Rain and hose water must not pass between a robot's flat lid and the hull plate under it. The hatch is 592 x 710 mm with 20 mm corner radii; the lid is 636 x 754 mm and shares its centre. Twenty M6 screws stand 11 mm inside the lid's edge, five along each short side at 153.5 mm and seven along each long side at 122 mm. At every screw a steel washer, 12 mm across and 2 mm high, sets the gap between lid and plate. The washers must come away with the lid and not fall into the hull. The lid is opened for repairs only. 300 are needed a year.

The gap is fixed at 2 mm by the washers, so the seal has to be soft and thicker than that. Closed-cell EPDM foam of 3 mm is squeezed by a third. It takes up waviness between screws 153 mm apart, and its closed cells don't soak up water.

It is one ring, 22 mm wide, filling the whole rim between hatch and lid edge, so there is no joint to leak. A steel-rule die cuts outline, window and holes in one stroke.

The 20 holes are 11.5 mm for washers of 12 mm. The ring is glued to the lid's underside, so the foam, which grips each washer, carries it off with the lid. In the middle of the rim this leaves just over 5 mm of foam on either side of a washer. The outer corners are rounded at 11 mm, centred on the corner screws.

The model, in build123d:

```python
"""Lid gasket, lying on z = 0. The centre of hatch and lid is at x = 0, y = 50."""

from build123d import *

WINDOW_X, WINDOW_Y, WINDOW_R = 296, (-305, 405), 20  # the hatch: half its width, its two ends along y, its corner radius
LID_RIM = 22
LID_COLUMNS = 5
LID_ROWS = 7
GASKET_T = 3
SPACER_HOLE = 11.5  # the foam grips the washers, so they come off with the lid


def mean(pair):
    return (pair[0] + pair[1]) / 2


def span(pair):
    return pair[1] - pair[0]


def row(pitch, count, middle=0):
    return [middle + pitch * (k - (count - 1) / 2) for k in range(count)]


LID_SIZE = (2 * (WINDOW_X + LID_RIM), span(WINDOW_Y) + 2 * LID_RIM)
LID_SCREWS = [
    (x, y)
    for i, x in enumerate(row((LID_SIZE[0] - LID_RIM) / (LID_COLUMNS - 1), LID_COLUMNS))
    for j, y in enumerate(row((LID_SIZE[1] - LID_RIM) / (LID_ROWS - 1), LID_ROWS, mean(WINDOW_Y)))
    if i in (0, LID_COLUMNS - 1) or j in (0, LID_ROWS - 1)
]


def holes(points, d):
    """Round holes in the sketch that is being drawn."""
    with Locations(*points):
        Circle(d / 2, mode=Mode.SUBTRACT)


t = GASKET_T
hole = SPACER_HOLE
window = True

with BuildPart() as sheet:
    with BuildSketch():
        with Locations((0, mean(WINDOW_Y))):
            RectangleRounded(*LID_SIZE, LID_RIM / 2)
            if window:
                RectangleRounded(2 * WINDOW_X, span(WINDOW_Y), WINDOW_R, mode=Mode.SUBTRACT)
        holes(LID_SCREWS, hole)
    extrude(amount=t)

result = sheet.part
```
